Onlookers can't tell which way our quadcopter faces when it lies in the grass. We want an upright marker on the front of its roof, 400 a year.

The roof is a flat plate. From its centre, x forward, two M3 x 10 button screws come down at (26.5, ±10.75) into standoffs below the 2 mm plate, and need at least 5 mm of thread there. The marker shares those screws. Their heads are 5.7 mm across.

Propellers of 130 mm turn about (67.5, ±70), with blades up to 1 mm above the roof; leave them about 2 mm. The carrying case allows 36 mm above the roof. The craft often lands upside down, so the marker must fold and spring back rather than break, and it should weigh only a few grams.

It has to fold and recover, so I choose TPU, moulded in bright orange. Two walls, 2.1 mm thick, rise from a wide stance and lean together at the top, about 35 mm up. That leaves about 1 mm of the case's height. A 1.6 mm back joins them, and a thin centre rib stiffens it. Being open at the front, the shape is light, and the mould can open fore and aft, with slides for the sole and the screw seats.

The foot is 3 mm thick. Under each screw head it is cut to a 2.5 mm seat, so an M3 x 10 has 5.5 mm left for the standoff after the 2 mm plate. The sole is recessed by 1.2 mm to keep the moulded walls even.

The propellers limit the front corners: the foot's toes and the lower ends of the walls are drawn in to clear a 130 mm disc by about 2 mm.

The model, in build123d:

```python
"""Fin."""

from build123d import *

STANDOFF_L = 25
POST_X, POST_Y = 26.5, 10.75
M3_CLEAR = 3.2
HEAD_ROOM = 6.2  # round an M3 button head
SEAT_T = 2.5  # under a top screw's head
FIN_WALL, FIN_BACK, FIN_TIP_R = 2.1, 1.6, 0.8
FOOT_T, FOOT_EDGE = 3, 1.2
SOLE_RECESS, FIN_RECESS = 1.2, [(27, 6.8, 2), (23, 7.6, 2), (22.5, 10, 1.5), (14.5, 7.6, 2)]  # in the sole, to keep the walls even
FIN_ROWS = [(0, 14.2, 9.4, 29, 13.8), (3, 14.2, 9.4, 27.7, 14.5), (6, 14.2, 9, 25.6, 14.5), (10, 14, 8.3, 22.9, 13.1), (15, 13.3, 7.3, 20.3, 10.9),
            (20, 12.6, 6, 18.2, 8.5), (25, 11.8, 4.4, 16.3, 6.1), (30, 11, 2.5, 14.7, 3.5), (34.8, 10.4, 0.5, 13.4, 0.9)]
FIN_BACK_TOP = (33.5, 10.6, 1)  # z, x, half width
FIN_FOOT = [(29, 2.8, 6), (34.6, 8.4, 1.5), (31.2, 10.8, 2), (31.2, 15, 2), (12.3, 10.3, 2)]
RIB_ROOT, RIB_TIP, RIB_EDGE = 1.3, 1, 0.4
RIB_ROWS = [(FOOT_T - 1, 14.2, 23.4), (15, 13.3, 18.6), (25, 11.8, 15.7), (33, 10.7, 13.6)]  # z, rear x, front x
UP = (Align.CENTER, Align.CENTER, Align.MIN)


def both_sides(half):
    """A whole outline from the corners of its left half."""
    return half + [(x, -y, r) for x, y, r in reversed(half) if y]


def rounded(corners):
    """A polygon with each corner (x, y, radius) rounded."""
    with BuildSketch(mode=Mode.PRIVATE) as outline:
        with BuildLine():
            FilletPolyline([(x, y) for x, y, _ in corners], radius=[r for _, _, r in corners], close=True)
        make_face()
    face = outline.face()
    return face if face.normal_at().Z > 0 else -face


with BuildPart() as fin:
    # Two walls that lean together
    for z, rear_x, rear_y, front_x, front_y in FIN_ROWS:
        with BuildSketch(Plane.XY.offset(z)):
            SlotCenterPoint(((rear_x + front_x) / 2, (rear_y + front_y) / 2), (front_x, front_y), FIN_WALL)
    loft()
    fillet(fin.faces().sort_by(Axis.Z)[-1].edges(), FIN_TIP_R)
    mirror(about=Plane.XZ)
    # Closed back
    for z, x, half, *_ in FIN_ROWS[:-1] + [FIN_BACK_TOP]:
        with BuildSketch(Plane.XY.offset(z)):
            with Locations((x, 0)):
                Rectangle(FIN_BACK, 2 * half)
    loft()
    # Centre rib with a round edge
    for z, rear_x, front_x in RIB_ROWS:
        with BuildSketch(Plane.XY.offset(z)) as rib:
            Polygon((rear_x, -RIB_ROOT / 2), (front_x, -RIB_TIP / 2), (front_x, RIB_TIP / 2), (rear_x, RIB_ROOT / 2), align=None)
            fillet(rib.vertices().group_by(Axis.X)[-1], RIB_EDGE)
    loft()
    # Foot with a straight heel, two toes and the screws' seats
    with BuildPart() as foot:
        extrude(rounded(both_sides(FIN_FOOT)), FOOT_T)
        fillet(foot.faces().sort_by(Axis.Z)[-1].edges(), FOOT_EDGE)
    extrude(rounded(both_sides(FIN_RECESS)), SOLE_RECESS, mode=Mode.SUBTRACT)
    with Locations([(POST_X, y, SEAT_T) for y in (POST_Y, -POST_Y)]):
        Hole(M3_CLEAR / 2)
        Cylinder(HEAD_ROOM / 2, STANDOFF_L, align=UP, mode=Mode.SUBTRACT)

result = fin.part
```
